Four cylindrical ocean sensors, 48 mm across, stand in two tiers on a vehicle's top plate, and two of these blocks hold the lower pair from below, one near each end. The pair's axes are 80 mm apart and 29 above the plate. The next layer of the clamp sits on top and has an M6 thread midway between the sensors; its screw comes up from under the plate, with the head in the plate. Two more M6 screws come up through the plate, 12 mm either side of the middle, and reach 15 mm into the block. The four sensors weigh 3 kg, and at 12 knots the water drags on them with some 150 N. Their housings are titanium and painted aluminium, which mustn't be scratched or touch the steel plate. Ten a year.

Sensors of titanium and aluminium on a stainless plate, in sea water, call for an insulator between them. Acetal does that, doesn't mark the paint, and takes threads. It is milled from 12 mm plate, which is ample for a share of 3 kg and 150 N.

The block is 138 mm long with round ends and has two half-round seats of 48 mm. Under each sensor 5 mm of plastic remains. Its top stops 0.5 mm below the sensors' axes, so the next layer closes on the sensors before the blocks meet, and the clamp really grips.

All three screws go into the solid middle between the seats. The centre hole is 6.6 mm, clear for the screw that pulls the stack together. The two outer ones are tapped M6, 17 mm deep from below, so the block stays on the plate when the stack is opened. At their depth the seats curve away, which leaves over 3 mm of wall.

CAD program (CadQuery, mm):

```python
"""Sensor cradle, drawn upside down: the sensors' axes lie on y = 0, and the face that rests on the plate is at y = 29."""

import cadquery as cq

PITCH = {3: 0.5, 4: 0.7, 5: 0.8, 6: 1, 8: 1.25, 10: 1.5, 12: 1.75}
CLEAR = {3: 3.4, 4: 4.5, 5: 5.5, 6: 6.6, 8: 9, 10: 11}
RUN_OUT = 3  # pitches of drilled hole under a blind thread
SENSOR_D = 48
SENSOR_X = 40
CRADLE_R = 29
CLAMP_T = 12
SPLIT = 0.5
CRADLE_SCREW_XS, CRADLE_TAP = (-12, 12), 17


def tapped(d, depth):
    """A blind thread with its drilled run-out."""
    drill_r = round(d - PITCH[d], 1) / 2
    drill_depth = depth + RUN_OUT * PITCH[d]
    return (
        cq.Workplane("XY")
        .polyline(
            [
                (0, 0),
                (d / 2, 0),
                (d / 2, -depth),
                (drill_r, -depth),
                (drill_r, -drill_depth),
                (0, -drill_depth - 0.6 * drill_r),
            ]
        )
        .close()
        .revolve(360, (0, 0), (0, 1))
    )


def make_sensor_cap():
    """The highest layer of a clamp; the sensors' axes lie on y = 0."""
    below_split = (
        cq.Workplane("XY")
        .box(
            2 * (SENSOR_X + CRADLE_R) + 2,
            CRADLE_R + 1 + SPLIT,
            CLAMP_T + 2,
            centered=(True, False, True),
        )
        .translate((0, -CRADLE_R - 1, 0))
    )
    screw_hole = cq.Workplane("XZ").circle(CLEAR[6] / 2).extrude(-CRADLE_R - 1)
    return (
        cq.Workplane("XY")
        .slot2D(2 * SENSOR_X + 2 * CRADLE_R, 2 * CRADLE_R)
        .pushPoints([(-SENSOR_X, 0), (SENSOR_X, 0)])
        .circle(SENSOR_D / 2)
        .extrude(CLAMP_T / 2, both=True)
        .cut(below_split)
        .cut(screw_hole)
    )


cradle = make_sensor_cap()
for x in CRADLE_SCREW_XS:
    cradle = cradle.cut(tapped(6, CRADLE_TAP).translate((x, CRADLE_R, 0)))

result = cradle
```
